We need the upright frame of a hand truck that carries one gas cylinder and also hangs from a hoist. Measure from the ground and the truck's mid-plane.

- The floor unit's flat sides stand 127 mm either side of the mid-plane, up to 169 mm high. The frame is fixed to their outer faces.
- The wheels begin 163 mm from the mid-plane, so the frame must pass between.
- Two cradles, a handle and two gussets fix to the uprights between 285 and 1,400 mm.
- A lifting bar hooks under the middle of the top member, whose centre line is at 1,546 mm. It pulls up with as much as 790 N.

The cylinder weighs 667 N and stands 222 mm in front of the uprights. All 148 N·m of that reaches the two uprights when the truck hangs; total hanging weight is 985 N. Keep a factor of 3 on yield when hoisted. It sees some rain. 500 a year.

The frame has to join two uprights over the top and take bending in any section, so one length of round tube bent to an inverted U does it without a joint in the lifting path.

I use 25.4 × 3 mm S235, which welds readily. Its section modulus is 1,061 mm³, so each upright sees 74,000 / 1,061 = 70 MPa in bending and 2 MPa in tension: a factor of 3.3. A 2 mm wall would drop it to 2.5. The top member, taken as a simple beam, sees 790 × 279.4 / 4 / 1,061 = 52 MPa.

The legs are 279.4 mm apart on centres, which lays them against the floor unit's sides and leaves over 10 mm to the wheels. Both bends have a 40 mm centre-line radius, just over 1.5 diameters, so a CNC bender makes them with one tool. The legs run down to the ground, and their open ends vent the tube. The hoop is powder coated after welding.

CAD program (CadQuery, mm):

```python
"""Main hoop. The origin is the middle of the top member's centre line, 1,546 mm above the ground; the legs run down to z = -1546."""

import cadquery as cq

PLATE = 5
CLEAR_W = 244
SUPPORT_Y = CLEAR_W / 2 + PLATE
TUBE_D, HOOP_R = 25.4, 40
TUBE_WALL = 3
TUBE_R = TUBE_D / 2
LEG_Y = SUPPORT_Y + TUBE_R
HOOP_Z = 1546
leg = HOOP_Z

path = (
    cq.Workplane("YZ")
    .moveTo(-LEG_Y, -leg)
    .lineTo(-LEG_Y, -HOOP_R)
    .tangentArcPoint((-LEG_Y + HOOP_R, 0), relative=False)
    .lineTo(LEG_Y - HOOP_R, 0)
    .tangentArcPoint((LEG_Y, -HOOP_R), relative=False)
    .lineTo(LEG_Y, -leg)
    .wire()
)

tube = (
    cq.Workplane("XY", origin=(0, -LEG_Y, -leg))
    .circle(TUBE_R)
    .circle(TUBE_R - TUBE_WALL)
    .sweep(path)
)

result = tube
```
